The user turns this sleeve by hand to open and close the chuck of a brace. Lengths run from the ratchet wheel's middle toward the bit, with the chuck shut.

- Spindle: 15/16-12 UN male thread from 24 to 38; then a neck 17 mm across from 39.3 to 57, and a front part 21.5 mm across up to 94.
- A fixed washer ends at 20.5; do not touch it.
- Two loose jaws: heads 19.4 mm across the closed pair at about 112, with rounded crests; tips at 120. They must be pressed together and backward. Open, each head moves out about 4.5 mm.
- Bits up to 10 mm square pass between them.
- Opening travel is 10.5 mm. An M4 × 6 set screw at 44.5, flush outside, runs in the neck as a stop.
- Wet or oily hands must be able to tighten it.
- 5,000 a year.

Apart from the stop screw's hole, all surfaces are round and share an axis with the thread, so the shell is turned from 42CrMo4 bar in one piece.

Inside the nose, a cone at 30 degrees to the axis turns the thread's pull into closing force and backward push on the jaws. It rubs on hard jaws, so it is induction hardened to 50 HRC. Its 18 mm mouth passes a 10 mm square, 14.1 mm over its corners, but holds back the 19.4 mm heads. Behind the cone, a chamber 29 mm across gives the heads their 4.5 mm.

The 21.6 mm bore runs on the spindle's front part and keeps the shell straight. Reliefs at both ends of the thread give the threading tool room.

The barrel is 29.5 mm across and over 50 mm long, enough for a full grip and a knurl. The nose swells to about 33.4 mm in front of the chamber. The wall there is still only about 0.9 mm at its thinnest, so it needs a drop test.

The part in FreeCAD (millimetres):

```python
"""Chuck shell."""

import math
import FreeCAD as App
import Part
from FreeCAD import Vector

THREAD_D = 23.8
THREAD_CORE = 21.6
THREAD_PLAY = 0.1
NUT_D = THREAD_D + THREAD_PLAY / 2
RUNOUT = 3.5
SHELL_FROM, SHELL_TO, SKIRT_D, SKIRT_TO = 21.2, 115, 26, 34
BARREL_D, KNURL_FROM, KNURL_TO = 29.5, 37.5, 91
NECK_D, NECK_AT, NOSE_D, SHELL_R = 27.5, 94, 34.5, 3
RELIEF_D, NUT_FROM, NUT_TO = 24.2, 22, 38
CHAMBER_FROM, CHAMBER_D, CHAMBER_L, CONE = 85, 29, 1.5, 30
STOP_D = 4
STOP_AT = 44.5
MOUTH_D = 18


def tan(degrees):
    return math.tan(math.radians(degrees))


def cone_z(d):
    """Where the shell's closing cone is d across."""
    return SHELL_TO - (d - MOUTH_D) / 2 / tan(CONE)


def turn(profile):
    """Revolve a closed (radius, z) profile about the Z axis."""
    points = [Vector(r, 0, z) for r, z in profile]
    face = Part.Face(Part.makePolygon(points + points[:1]))
    return face.revolve(Vector(0, 0, 0), Vector(0, 0, 1), 360)


# The barrel carries a diamond knurl from KNURL_FROM to KNURL_TO, which is rolled in and drawn smooth
skirt, barrel, core, nut = SKIRT_D / 2, BARREL_D / 2, THREAD_CORE / 2, NUT_D / 2
waist = [(skirt, SKIRT_TO), (barrel, KNURL_FROM), (barrel, KNURL_TO), (NECK_D / 2, NECK_AT)]
nose = (NOSE_D / 2, SHELL_TO)
shell = turn([(0, SHELL_FROM), (skirt, SHELL_FROM), *waist, nose, (0, SHELL_TO)])
rims = [
    edge for edge in shell.Edges
    if isinstance(edge.Curve, Part.Circle) and edge.Curve.Center.z > SHELL_FROM + 1
]
shell = shell.makeFillet(SHELL_R, rims)

# The bore: female thread (drawn plain) with its reliefs, core, chamber and closing cone
bore = turn([
    (0, SHELL_TO), (MOUTH_D / 2, SHELL_TO),
    (CHAMBER_D / 2, cone_z(CHAMBER_D)), (CHAMBER_D / 2, cone_z(CHAMBER_D) - CHAMBER_L), (core, CHAMBER_FROM),
    (core, NUT_TO + RUNOUT), (RELIEF_D / 2, NUT_TO + RUNOUT), (RELIEF_D / 2, NUT_TO), (nut, NUT_TO),
    (nut, NUT_FROM), (RELIEF_D / 2, NUT_FROM), (RELIEF_D / 2, SHELL_FROM), (0, SHELL_FROM),
])

# The stop hole goes through the +Y wall only
stop = Part.makeCylinder(STOP_D / 2, BARREL_D, Vector(0, 0, STOP_AT), Vector(0, 1, 0))

result = shell.cut(bore).cut(stop)
Part.show(result)
```
